Bare metal fingers let tools slip. Please design the grip surface for the middle section of a prosthetic finger.

It sits on a flat palm-side face, 9 mm wide with a 0.3 mm chamfer along each edge. The finger section is 26 mm long between its joint axes. Its face is closed for 13 mm in the middle; toward each joint a 4.2 mm slot runs through it. The neighbouring sections have cheeks that sweep 5.4 mm round one joint axis and about 4.8 mm round the other, and nothing may rub on them.

Expect up to 10 N along the surface from a held object, in dry indoor use. It wears, so it should be cheap to replace. Quantity: 90 a year.

Friction and some give are all that is asked, so this is a plain strip of 1 mm rubber, glued on. A laser cuts it from sheet without a die, and a worn one is peeled off and replaced.

The flat between the chamfers is 8.4 mm wide. At 8 mm the pad stays 0.2 mm inside it on each side, so no edge overhangs where an object could peel it.

The length is 12 mm, to suit the 13 mm closed stretch of the face and stay clear of both joints' cheeks. The glue area is 8 × 12 = 96 mm², so 10 N gives a shear of about 0.1 MPa. The ends are square and the thickness is even, because the face is flat.

CAD program (FreeCAD, mm):

```python
"""Middle link pad."""

import FreeCAD as App
import Part
from FreeCAD import Vector

PAD_T = 1
LONG_MIDDLE = 26
LONG_MIDDLE_W = 9
MIDDLE_PAD_FROM = 7.5
MIDDLE_PAD_SHORT = 6.5


def strip(width, thickness, length):
    """A pad that starts at the origin along z, with its glued face on y = 0 and its rubber toward -y."""
    return Part.makeBox(width, thickness, length, Vector(-width / 2, -thickness, 0))


result = strip(LONG_MIDDLE_W - 1, PAD_T, LONG_MIDDLE - MIDDLE_PAD_SHORT - MIDDLE_PAD_FROM)
Part.show(result)
```
